Liquid leaves a drone's spray tank through a threaded neck underneath, closed by a flat plate that a hand-tightened nut draws up. This part keeps that joint tight. The neck's end is a flat ring, 68.4 mm inside and 73.6 mm outside; the plate is 75 mm across, and the nut surrounds both with a bore of 75.7 mm. Pressure stays below 0.1 bar. The joint is opened often to clean a filter, in fertiliser and pesticide, and 2,000 are needed each year.

Because the joint is opened often and closed by hand, the seal must work at low force and be easy to replace. A flat ring does both; an O-ring would need a groove in one of the plastic faces.

I cut it from 1.5 mm EPDM sheet on a steel-rule die. EPDM suits water-based fertiliser and spray mixes; concentrates with oily solvents should be checked first. Pressed by a fifth, to 1.2 mm, it makes up for small unevenness in the moulded faces.

The outside is 75 mm, which follows the plate and lets the nut's bore keep the ring centred. The inside is 65 mm. The rubber thus reaches 1.7 mm past the neck's inner edge and 0.7 mm past its outer edge, so a ring lying slightly off centre still covers the whole sealing face.

The model, in CadQuery:

```python
"""Sump seal."""

import cadquery as cq

SUMP_THREAD = 80
SEAL_T = 1.5

SEAL_INSET = 5
bore = SUMP_THREAD - 15
d = SUMP_THREAD - SEAL_INSET
t = SEAL_T

result = cq.Workplane("XY").circle(d / 2).circle(bore / 2).extrude(t)
```
